A pump's controller has to notice when its stepper motor stops turning, and this disc interrupts a light beam to show it. It goes on the motor's rear shaft, 5 mm in diameter with a flat 0.5 mm deep. From the shaft's free end, the beam's fork is centred 0.5 mm in and the motor's back is 15 mm in. The fork's gap is 3.1 mm wide, its beam crosses 16.5 mm from the shaft's axis, and the sensor's body leaves room for a radius of 20.5 mm. The controller wants at least ten pulses a turn, at up to 200 turns a minute. The space is dry and inside the case. Each of the 1,200 pumps built a year has one.

Light has to pass and be blocked in turn at a radius of 16.5 mm, so I drill 16 holes of 3 mm on that circle. The metal left between them is 3.4 mm wide, close to the holes, so light and dark last about equally long. Sixteen pulses a turn exceed the ten required. Round holes need only a stock drill and a jig, where slots would need milling.

The disc is 38 mm across, which leaves a 1 mm rim outside the holes and 1.5 mm to the sensor's body. It is 1 mm thick, with about 1 mm of air on each side in the fork.

A sheet disc couldn't grip the shaft, so I turn disc and hub in one piece from 6061 bar. The hub is 12 mm across, points toward the motor, and brings the length to 8 mm. An M3 set screw in it bears on the shaft's flat.

The part in CadQuery (millimetres):

```python
"""Stall disc."""

import cadquery as cq

SHAFT_D = 5
DISC_D = 38
DISC_T = 1
DISC_HUB_D = 12
DISC_L = 8
DISC_HOLES = 16
DISC_HOLE_D = 3
DISC_RING = 16.5

disc = (
    cq.Workplane("XY")
    .circle(DISC_D / 2)
    .polarArray(DISC_RING, 0, 360, DISC_HOLES)
    .circle(DISC_HOLE_D / 2)
    .extrude(DISC_T)
)
hub = cq.Workplane("XY").circle(DISC_HUB_D / 2).extrude(DISC_L)
shaft = cq.Workplane("XY").circle(SHAFT_D / 2).extrude(DISC_L)
screw = (
    cq.Workplane("YZ")
    .center(0, (DISC_T + DISC_L) / 2)
    .circle(3 / 2)
    .extrude(DISC_HUB_D)
)

result = disc.union(hub).cut(shaft).cut(screw)
```
